Upper housing of a small servo. It closes the gear room and carries the unit in its frame. Datum: case centre, z up from the product's base, mm.

- Seam: z 23.4, outline 40.4 × 20, R1.3. A 0.9 high lip below enters, 1.05 inside the outline.
- Tapping screws, 2 mm, from below at (±17.7, ±7.5), ending at z 29.8.
- Frame face z 24.2; 4.3 holes at (±24.2, ±5), with 2.5 slots to the ends.
- Bearing Ø10 × 2.5 at x −10, from z 33.3, 0.2 float, 135 N. Its Ø6 shaft passes out; the horn starts at z 37.6.
- Press-in bushes from z 33, 2 long: Ø4 at x 1 (120 N), Ø3.5 at x 10 (40 N).
- Clear gears: x −10, Ø17.3 to z 30.4; x 1, Ø14.8, z 23.5 to 24.6 and 31 to 32.8; x 10, Ø14.8 to z 26.4, Ø11 to z 30.4, then Ø4.4 to z 32.9.
- Stop a 2 × 2 peg, radius 5.8, z 30.4 to 33, at 95° either side of −x; 200 N.
- 50,000 a year, dry.

The bearing, bushes and frame holes must keep their places relative to each other, so one moulding in PA6-GF30 carries them all. Walls are 1 mm and the roof 1.2 mm, with 0.6° draft.

The flanges are 2 mm thick, each with a rib that slopes down from the wall and runs out near the tip. The roof is low at the ends and rises to z 36 only along the middle, where the bushes need depth. A conical boss surrounds the bearing seat, which is 10.02 mm wide so that the ring slips in by hand. A web ties this housing to both bush bosses.

The stop lugs are 2.6 mm thick and run from 5.1 mm off the shaft axis into the side walls. The peg bears on about 1.4 × 2.15 mm, so 200 N gives 66 MPa. That holds statically; repeated impact needs a test.

Screw pilots are 7.3 mm deep, past the 6.4 mm that the screws enter.

The model, in CadQuery:

```python
"""Gear cover."""

import math
import cadquery as cq

CASE_L, CASE_W, CORNER_R = 40.4, 20, 1.3
COVER_Z = 23.4
DRAFT, LEAD_IN = 0.6, 0.3
SCREW_X, SCREW_Y = 17.7, 7.5
SCREW_PILOT_D = 1.6
POST_R = 1.8  # corner posts round the case screws


class Gear:
    def __init__(self, module, teeth, shift, z0, z1):
        self.module, self.teeth, self.shift = module, teeth, shift
        self.z0, self.z1 = z0, z1

    @property
    def pitch_d(self):
        return self.module * self.teeth

    @property
    def tip_d(self):  # a pinion's tips are shortened to keep their land
        return self.pitch_d + 2 * self.module * (1 + self.shift - (0.1 if self.shift > 0 else 0))


SHIFT = 0.4
PINION_2 = Gear(0.3, 12, SHIFT, 29, 32.9)
WHEEL_3 = Gear(0.3, 48, -SHIFT, 31, 32.8)
PINION_3 = Gear(0.4, 13, SHIFT, 26.9, PINION_2.z1)
OUTPUT_GEAR = Gear(0.4, 42, -SHIFT, 27, 30.4)
END_PLAY = 0.1
SHAFT_PLAY = 0.2
OUTPUT_X = -10
PIN_1_X = OUTPUT_X + (OUTPUT_GEAR.pitch_d + PINION_3.pitch_d) / 2
PIN_2_X = PIN_1_X + (WHEEL_3.pitch_d + PINION_2.pitch_d) / 2
PIN_1_D = 2
PIN_2_D = 1.5
BUSH_L, BUSH_WALL, BUSH_PROUD, BUSH_TIGHT, BUSH_BOSS_WALL = 2, 1, 0.3, 0.03, 1.1  # a knurl grips the seat
UPPER_BUSH_Z = PINION_3.z1 + END_PLAY
BEARING_D = 10
BEARING_W = 2.5
UPPER_BEARING_Z = 33.3
HOUSING_D = BEARING_D + 0.02
STOP_W = 2
STOP_ANGLE = 95
FLANGE_Z, FLANGE_T, FLANGE_L, FLANGE_W, FLANGE_R = 24.2, 2, 55.2, 19.4, 1.6
MOUNT_X, MOUNT_Y, MOUNT_D, MOUNT_SLOT_W = 24.2, 5, 4.3, 2.5
RIB_W, RIB_H, RIB_FLAT, RIB_END_X, FLANGE_EDGE_R = 1.1, 1.9, 0.6, 27.3, 0.2
EAVE_Z, RIDGE_X, RIDGE_Z, EDGE_R = 31.6, -8.7, 34.3, 0.3
TOP_Z, TOP_START_X, TOP_END_X, TOP_W, TOP_END_W, TOP_SLOPE = 36, -9, 15.9, 14.9, 13.7, 22
TOP_START_R, TOP_END_R, TOP_BLEND_R = 4.5, 1.2, 3
LABEL_X, LABEL_MARGIN, LABEL_DEPTH = -2, 0.9, 0.15
DIMPLE_X, DIMPLE_D, DIMPLE_DEPTH = 4.4, 2.5, 0.2
BOSS_Z, BOSS_D, BOSS_SLOPE = 36.8, 14.3, 15
RING_D, RING_BORE_D, RING_H, SHAFT_HOLE_D = 11.2, 8.8, 0.25, 6.3
COVER_WALL, ROOF_WALL, GEAR_ROOM = 1, 1.2, 0.25
LUG_T, WEB_T, PILOT_DEPTH = 2.6, 0.9, 7.3
HOUSING_Z = UPPER_BEARING_Z + SHAFT_PLAY  # mouth of the bearing's seat
CORNERS = [(sx * SCREW_X, sy * SCREW_Y) for sx in (-1, 1) for sy in (-1, 1)]


def level(z, x=0):
    return cq.Workplane("XY", origin=(x, 0, z))


def slope(angle):
    return math.tan(math.radians(angle))


def ruled_loft(z0, plan0, z1, plan1):
    return level(z0).placeSketch(plan0, plan1.moved(cq.Location(cq.Vector(0, 0, z1 - z0)))).loft(ruled=True)


def outline(inset=0, post_r=0, blend=0.4):
    """The case in plan, or the room inside a wall of that inset, less its corner posts."""
    plan = cq.Sketch().rect(CASE_L - 2 * inset, CASE_W - 2 * inset)
    if not post_r:
        return plan.vertices().fillet(max(CORNER_R - inset, blend)).reset()

    def on_wall(v):
        p = v.Center()
        return abs(p.x) > CASE_L / 2 - inset - 0.01 or abs(p.y) > CASE_W / 2 - inset - 0.01

    return (
        plan.push([(x + post_r * x / SCREW_X, y + post_r * y / SCREW_Y) for x, y in CORNERS])
        .rect(4 * post_r, 4 * post_r, mode="s")
        .reset()
        .vertices()
        .filter(lambda v: not on_wall(v))
        .fillet(post_r)
        .reset()
        .vertices()
        .filter(on_wall)
        .fillet(blend)
        .reset()
    )


def drafted(z0, z1, inset=0, post_r=0):
    """The case's outline or room as a solid that narrows from z0 toward z1."""
    lean = abs(z1 - z0) * slope(DRAFT)
    return ruled_loft(z0, outline(inset, post_r), z1, outline(inset + lean, post_r and post_r + lean))


def peg(x, y, d, z0, z1, draft=DRAFT):
    """A round boss or cored hole of diameter d at z0, which narrows toward z1."""
    height = abs(z1 - z0)
    return cq.Solid.makeCone(
        d / 2, d / 2 - height * slope(draft), height, cq.Vector(x, y, z0), cq.Vector(0, 0, z1 - z0)
    )


def bush_seat(x, pin_d, z):
    """The blind seat of a pin's bush, with its mouth at z."""
    d = pin_d + 2 * BUSH_WALL - BUSH_TIGHT
    seat = level(z, x).circle(d / 2).extrude(BUSH_L - BUSH_PROUD)
    return seat.union(peg(x, 0, d + LEAD_IN, z, z + LEAD_IN, math.degrees(math.atan(0.5))))


def bush_boss_d(pin_d):
    return pin_d + 2 * (BUSH_WALL + BUSH_BOSS_WALL)


def under_roof(drop=0):
    """All that lies under the cover's shallow roof."""
    half = CASE_L / 2
    return (
        cq.Workplane("XZ")
        .polyline([(-half, COVER_Z), (half, COVER_Z), (half, EAVE_Z - drop), (RIDGE_X, RIDGE_Z - drop), (-half, EAVE_Z - drop)])
        .close()
        .extrude(CASE_W, both=True)
    )


def top_plan(grow):
    """The raised top in plan, grown on all sides."""
    x0, x1, y0, y1 = TOP_START_X - grow, TOP_END_X + grow, TOP_W / 2 + grow, TOP_END_W / 2 + grow
    corners = [cq.Vector(x0, -y0), cq.Vector(x1, -y1), cq.Vector(x1, y1), cq.Vector(x0, y0)]
    return (
        cq.Sketch()
        .face(cq.Wire.makePolygon(corners, close=True))
        .vertices(">X")
        .fillet(TOP_END_R + grow / 4)
        .reset()
        .vertices("<X")
        .fillet(TOP_START_R + grow)
        .reset()
    )


def raised_top(wall, z0, z1):
    plan0, plan1 = [top_plan((TOP_Z - z) * slope(TOP_SLOPE) - wall) for z in (z0, z1)]
    return ruled_loft(z0, plan0, z1, plan1)


def boss_d(z):
    return BOSS_D + 2 * (BOSS_Z - z) * slope(BOSS_SLOPE)


def blended_top(z):
    """The raised top at this height, with the hollow blends that run into the boss."""
    r = boss_d(z) / 2 - 0.02

    def meets_boss(v):
        p = v.Center()
        return p.x > OUTPUT_X and abs(math.hypot(p.x - OUTPUT_X, p.y) - r) < 0.001

    return (
        top_plan((TOP_Z - z) * slope(TOP_SLOPE))
        .push([(OUTPUT_X, 0)])
        .circle(r)
        .reset()
        .clean()
        .vertices()
        .filter(meets_boss)
        .fillet(TOP_BLEND_R)
        .reset()
    )


def cover_skin():
    """The outside of the cover as one solid."""
    skin = (
        drafted(FLANGE_Z, TOP_Z)
        .intersect(under_roof())
        .edges()
        .filter(lambda e: e.BoundingBox().zmin > EAVE_Z - 0.1 and abs(e.Center().x - RIDGE_X) > 0.1)
        .fillet(EDGE_R)
    )
    skin = skin.union(level(COVER_Z).placeSketch(outline()).extrude(FLANGE_Z - COVER_Z))

    top = ruled_loft(EAVE_Z - EDGE_R, blended_top(EAVE_Z - EDGE_R), TOP_Z, blended_top(TOP_Z))
    top = top.edges(">Z").fillet(EDGE_R)
    label = (  # recess for the label
        top_plan(-LABEL_MARGIN)
        .push([(LABEL_X - CASE_L / 2, 0)])
        .rect(CASE_L, 2 * CASE_W, mode="s")
        .reset()
        .vertices("<X")
        .fillet(LABEL_MARGIN)
        .reset()
    )
    top = top.cut(level(TOP_Z).placeSketch(label).extrude(-LABEL_DEPTH))
    top = top.cut(peg(DIMPLE_X, 0, DIMPLE_D, TOP_Z - LABEL_DEPTH, TOP_Z - LABEL_DEPTH - DIMPLE_DEPTH, 45))

    boss = (
        cq.Workplane(obj=peg(OUTPUT_X, 0, boss_d(EAVE_Z - 2 * EDGE_R), EAVE_Z - 2 * EDGE_R, BOSS_Z, BOSS_SLOPE))
        .edges(">Z")
        .fillet(EDGE_R)
        .union(peg(OUTPUT_X, 0, RING_D, BOSS_Z, BOSS_Z + RING_H, BOSS_SLOPE))
        .cut(peg(OUTPUT_X, 0, RING_BORE_D, BOSS_Z + RING_H, BOSS_Z, BOSS_SLOPE))
    )

    plan = (  # flanges with their slotted holes
        cq.Sketch()
        .rect(FLANGE_L, FLANGE_W)
        .vertices()
        .fillet(FLANGE_R)
        .reset()
        .push([(sx * MOUNT_X, sy * MOUNT_Y) for sx in (-1, 1) for sy in (-1, 1)])
        .circle(MOUNT_D / 2, mode="s")
        .reset()
        .push([(sx * FLANGE_L / 2, sy * MOUNT_Y) for sx in (-1, 1) for sy in (-1, 1)])
        .rect(FLANGE_L - 2 * MOUNT_X, MOUNT_SLOT_W, mode="s")
        .reset()
        .clean()
        .vertices()
        .filter(lambda v: abs(v.Center().x) > MOUNT_X and abs(v.Center().y) < MOUNT_Y + MOUNT_D / 2)
        .fillet(EDGE_R)
        .reset()
    )
    flanges = level(FLANGE_Z).placeSketch(plan).extrude(FLANGE_T).edges(">Z").fillet(FLANGE_EDGE_R)

    foot, root = FLANGE_Z + FLANGE_T, CASE_L / 2 - COVER_WALL / 2
    ribs = (  # a rib on each flange, which runs out at its tip
        cq.Workplane("XZ")
        .polyline([(root, foot), (RIB_END_X, foot), (CASE_L / 2 + RIB_FLAT, foot + RIB_H), (root, foot + RIB_H)])
        .close()
        .extrude(RIB_W / 2, both=True)
        .mirror("YZ", union=True)
    )
    return skin.union(top).union(boss).union(flanges).union(ribs)


def stop_lugs(z):
    """Two lugs from z up, which the output gear's peg meets at STOP_ANGLE."""
    inner = BEARING_D / 2 + END_PLAY
    return (
        cq.Workplane("XY")
        .box(CASE_W / 2 - inner - COVER_WALL / 2, LUG_T, TOP_Z - z, centered=False)
        .translate((inner, -STOP_W / 2 - LUG_T, z))
        .rotate((0, 0, 0), (0, 0, 1), 180 - STOP_ANGLE)
        .translate((OUTPUT_X, 0, 0))
        .mirror("XZ", union=True)
    )


def cover_room():
    """All that is hollow in the cover."""
    ceiling, bearing_top = TOP_Z - ROOF_WALL - LABEL_DEPTH, HOUSING_Z + BEARING_W
    boss_z, lug_z = UPPER_BUSH_Z + BUSH_PROUD, OUTPUT_GEAR.z1 + SHAFT_PLAY + GEAR_ROOM
    pins = ((PIN_1_X, PIN_1_D), (PIN_2_X, PIN_2_D))
    room = (
        under_roof(ROOF_WALL)
        .union(raised_top(ROOF_WALL, EAVE_Z - ROOF_WALL - EDGE_R, ceiling))
        .intersect(drafted(COVER_Z, TOP_Z, COVER_WALL, POST_R))
        .union(peg(OUTPUT_X, 0, boss_d(OUTPUT_GEAR.z1) - 2 * COVER_WALL, OUTPUT_GEAR.z1, HOUSING_Z, BOSS_SLOPE))  # way of the stop peg
        .union(peg(PIN_1_X, 0, WHEEL_3.tip_d + 2 * GEAR_ROOM, WHEEL_3.z0, WHEEL_3.z1 + GEAR_ROOM))
        .cut(peg(OUTPUT_X, 0, boss_d(ceiling) - ROOF_WALL, TOP_Z, HOUSING_Z, 2 * BOSS_SLOPE))  # bearing housing
    )
    for x, d in pins:
        room = room.cut(peg(x, 0, bush_boss_d(d), TOP_Z, boss_z))
    web = level(boss_z + BUSH_PROUD, (OUTPUT_X + PIN_2_X) / 2).box(  # web from housing to bosses
        PIN_2_X - OUTPUT_X, WEB_T, TOP_Z - boss_z, centered=(True, True, False)
    )
    room = room.cut(web).cut(stop_lugs(lug_z))
    room = room.union(peg(OUTPUT_X, 0, HOUSING_D + 2 * EDGE_R, HOUSING_Z, HOUSING_Z + EDGE_R, 45))
    for r, z in (
        (HOUSING_D / 2, bearing_top),
        (RING_BORE_D / 2 - EDGE_R, bearing_top + END_PLAY),
        (SHAFT_HOLE_D / 2, BOSS_Z),
    ):
        room = room.union(level(HOUSING_Z, OUTPUT_X).circle(r).extrude(z - HOUSING_Z))
    for x, d in pins:
        room = room.union(bush_seat(x, d, boss_z))
    for x, y in CORNERS:
        room = room.union(peg(x, y, SCREW_PILOT_D + 0.05, COVER_Z, COVER_Z + PILOT_DEPTH))
    return room


result = cover_skin().cut(cover_room())
```
